In a draw-wire sensor, a spiral spring rewinds a drum of 0.5 mm steel wire. This part houses the spring, anchors its outer end, and must stop slack wire from slipping off the drum. Six are needed a year.

Datum: the drum's axis, on the face of the mounting plate; z away from the plate.

- Plate: a 36 mm seat, 3.5 mm deep, true to the axis. M3 fixings at x, y = (-21.4, 1.9), (-12.3, 17.6) and (18.6, -10.8).
- Drum: flanges 31 mm across, from z = 2.5 to 9.5; its hub ends at 18.
- Spring: 31 mm across, from z = 10 to 18, 60 N mm. The outer hook points to -y and is 1.3 mm long. The inner hook must be guided into a slit in the hub.
- Wire: leaves along x = -14 toward -y, and is already on the drum when this part is fitted.
- Room: 26 mm in front of the plate.

Wire jumps the drum only if it can pass the flange, so the gap must stay under half the wire's 0.5 mm. A 31.4 mm bore leaves 0.2 mm. That works only if the cup runs true, so it has a 35.95 mm spigot, 3 mm long, turned in one chucking with the bore. I turn it from 6061-T6 bar.

The cup stands 20 mm high with a 1.5 mm floor, 0.5 mm clear of the hub. A 50 mm flange, 1.8 mm thick, takes the three fixings.

Three cuts make it possible to assemble. An 8 mm notch, open at the spigot's rim, lets the cup go straight on over the wire. The wire's free end must be bent aside into the notch meanwhile: left straight, it would be caught under the flange beyond y = -13. A 2 mm slot through the wall, open at the floor end, holds the outer hook: 60 N mm at about 16 mm radius is under 4 N. A 10 mm hole in the floor shows the inner hook while it is led into the hub's slit.

The model, in FreeCAD:

```python
"""Spring cup. Holds the spring's outer hook, and keeps the wire on the drum. Its flange lies on the mounting plate (CHASSIS in the names below) at z = 0."""

import math
import FreeCAD as App
import Part
from FreeCAD import Vector

LEAD_IN = 0.5
M3_CLEAR = 3.4
CHASSIS_FRONT = 1
DRUM_Y = 3.5
DRUM_FLANGE = 1
DRUM_GROOVE = 5
DRUM_HUB = 8.5
DRUM_WIDTH = DRUM_GROOVE + 2 * DRUM_FLANGE
SPRING_STRIP = 0.2
SPRING_WIDTH = 8
CUP_BORE = 31.4  # its gap to the drum's flanges is under half the wire
CUP_SEAT, CUP_OUTER, CUP_SPIGOT = 36, 35.95, 3  # the seat is in the mounting plate, true to the drum's axis
CUP_HEIGHT, CUP_FLOOR, CUP_FLANGE_D, CUP_FLANGE = 20, 1.5, 50, 1.8
CUP_SLOT = 2
CUP_SLOT_DEPTH = 3
CUP_NOTCH, CUP_NOTCH_DEPTH, CUP_NOTCH_ANGLE = 8, 12, 211  # open to the rim, so the cup goes on over the wire
CUP_SIGHT_D = 10  # a hole in the floor, through which the inner hook is led into the drum's slit
CUP_SCREW_RADIUS, CUP_SCREW_ANGLES = 21.5, (185, 235, 30)
CUP_HOLES = [(CUP_SCREW_RADIUS * math.cos(math.radians(a)), -CUP_SCREW_RADIUS * math.sin(math.radians(a))) for a in CUP_SCREW_ANGLES]

CUP_SLOT_X, CUP_SLOT_Z = (SPRING_STRIP - CUP_SLOT) / 2, DRUM_Y - CHASSIS_FRONT + DRUM_WIDTH + DRUM_HUB - SPRING_WIDTH  # the hook bears on its flank

profile = [
    (CUP_BORE / 2 + LEAD_IN, -CUP_SPIGOT),
    (CUP_OUTER / 2 - LEAD_IN, -CUP_SPIGOT),
    (CUP_OUTER / 2, -CUP_SPIGOT + LEAD_IN),
    (CUP_OUTER / 2, 0),
    (CUP_FLANGE_D / 2, 0),
    (CUP_FLANGE_D / 2, CUP_FLANGE),
    (CUP_OUTER / 2, CUP_FLANGE),
    (CUP_OUTER / 2, CUP_HEIGHT - LEAD_IN),
    (CUP_OUTER / 2 - LEAD_IN, CUP_HEIGHT),
    (CUP_SIGHT_D / 2, CUP_HEIGHT),
    (CUP_SIGHT_D / 2, CUP_HEIGHT - CUP_FLOOR),
    (CUP_BORE / 2, CUP_HEIGHT - CUP_FLOOR),
    (CUP_BORE / 2, -CUP_SPIGOT + LEAD_IN),
]
points = [Vector(r, 0, z) for r, z in profile]
cup = Part.Face(Part.makePolygon(points + points[:1])).revolve(Vector(0, 0, 0), Vector(0, 0, 1), 360)

for x, y in CUP_HOLES:
    cup = cup.cut(Part.makeCylinder(M3_CLEAR / 2, CUP_SPIGOT + CUP_HEIGHT, Vector(x, y, -CUP_SPIGOT)))

notch = Part.makeBox(CUP_FLANGE_D, CUP_NOTCH, CUP_NOTCH_DEPTH, Vector(0, -CUP_NOTCH / 2, -CUP_SPIGOT))
cup = cup.cut(notch.rotated(Vector(0, 0, 0), Vector(0, 0, 1), CUP_NOTCH_ANGLE))

left, right = CUP_SLOT_X - CUP_SLOT / 2, CUP_SLOT_X + CUP_SLOT / 2
front, top = -CUP_SEAT / 2, CUP_HEIGHT + 1
a = Vector(left, front, top)
b = Vector(left, front, CUP_SLOT_Z)
c = Vector(CUP_SLOT_X, front, CUP_SLOT_Z - CUP_SLOT / 2)
d = Vector(right, front, CUP_SLOT_Z)
e = Vector(right, front, top)
slot = Part.Wire([
    Part.LineSegment(a, b).toShape(),
    Part.Arc(b, c, d).toShape(),
    Part.LineSegment(d, e).toShape(),
    Part.LineSegment(e, a).toShape(),
])
cup = cup.cut(Part.Face(slot).extrude(Vector(0, CUP_SLOT_DEPTH, 0)))

result = cup.removeSplitter()
Part.show(result)
```
